An underwater thruster drives its propeller by magnets, through a fixed wall. This part is that wall. It closes the dry motor pod against the sea at 500 m, or 5 MPa.

Datum: the pod's open end face.

- Pod: 70 mm outside, 54 mm bore, four M4 threads on a 62 mm circle.
- Dry inner rotor: 26 mm across, from 5 to 35 mm outside the face.
- Wet outer rotor: 41 mm across, 31 mm bore, with its open end 7 mm and its floor 40 mm outside the face.
- A tail cone with a 44 mm bore is clamped on by the same M4 screws and must be centred.
- The motor's plate hangs on the inner side by two M3 screws, 44 mm apart. The heads of the motor's own two M3 screws stand 3 mm above the plate, toward this part, within a 31.5 mm circle. Peak torque is 2.5 N m.
- The seal must be static. Seawater stands still round the part.
- The wall must be non-magnetic and should heat little in the turning field.

Twenty are needed each year.

Between the rotors there are 2.5 mm on the radius for wall and both gaps. I make the wall 1 mm, 30 mm outside and 28 mm inside. That leaves 1 mm to the dry rotor and 0.5 mm to the wet one.

At 5 MPa the hoop stress is 5 × 15/1 = 75 MPa. Titanium grade 2 yields at about 275 MPa, is non-magnetic, and doesn't pit in still seawater as stainless steel can. Aluminium conducts over ten times better and would heat more in the field.

The part is turned in one piece, so no weld lies in the thin wall. Its closed end is 3 mm thick and clears both rotors by 1 mm.

A 4 mm flange takes the M4 screws. A 12 mm spigot enters the pod and carries one O-ring. It is solid enough for the two M3 threads, 7 mm deep. On the wet side, a 2 mm step centres the tail cone.

The part in CadQuery (millimetres):

```python
"""Sealing can."""

from math import radians, tan
import cadquery as cq

PITCH = {3: 0.5}
CLEAR = {4: 4.5}
GROOVE_W, GROOVE_DROP = 2.65, 3.3  # for 2 mm O-ring cord: width, and bore less root diameter
SLIP = 0.06  # comes off spigots and journals
LEAD_IN = 0.5
POD_D = 70
POD_BORE = 54
POD_PCD = 62
CAN_FLANGE = 4
CAN_SPIGOT = 12
CAN_ROOM = 36
THRUST_PLATE_SCREWS = [(-22, 0), (22, 0)]


def turned(*corners):
    """Revolves a half section about z; its corners are (diameter, z)."""
    return cq.Workplane("XZ").polyline([(d / 2, z) for d, z in corners]).close().revolve(360, (0, 0), (0, 1))


def tap_drill(m):
    return round(m - PITCH[m] + 0.02, 1)


def tapped(m, depth):
    """Blind threads; the tap drill runs two and a half pitches further."""
    drill = tap_drill(m)
    drill_depth = depth + 2.5 * PITCH[m]
    point = drill / 2 / tan(radians(59))
    return turned((0, 0), (m, 0), (m, depth), (drill, depth), (drill, drill_depth), (0, drill_depth + point))


def groove(bore, z, play=SLIP):
    """The corners, in rising z, of an O-ring groove in a spigot for that bore."""
    low, high = z - GROOVE_W / 2, z + GROOVE_W / 2
    return [(bore - play, low), (bore - GROOVE_DROP, low), (bore - GROOVE_DROP, high), (bore - play, high)]


piece = turned(
    (33, -CAN_SPIGOT),
    (POD_BORE - SLIP - 2 * LEAD_IN, -CAN_SPIGOT), (POD_BORE - SLIP, -CAN_SPIGOT + LEAD_IN),
    *groove(POD_BORE, -5),
    (POD_BORE - SLIP, 0), (POD_D, 0), (POD_D, CAN_FLANGE),
    (44 - SLIP, CAN_FLANGE),
    (44 - SLIP, CAN_FLANGE + 2 - LEAD_IN), (44 - SLIP - 2 * LEAD_IN, CAN_FLANGE + 2),
    (30, CAN_FLANGE + 2),
    (30, 39 - LEAD_IN), (30 - 2 * LEAD_IN, 39),
    (0, 39), (0, CAN_ROOM), (28, CAN_ROOM), (28, -8), (33, -8),
)

piece = piece.cut(
    cq.Workplane("XY").polarArray(POD_PCD / 2, 0, 360, 4).circle(CLEAR[4] / 2).extrude(CAN_FLANGE)
)

for x, y in THRUST_PLATE_SCREWS:
    piece = piece.cut(tapped(3, 7).translate((x, y, -CAN_SPIGOT)))

result = piece
```
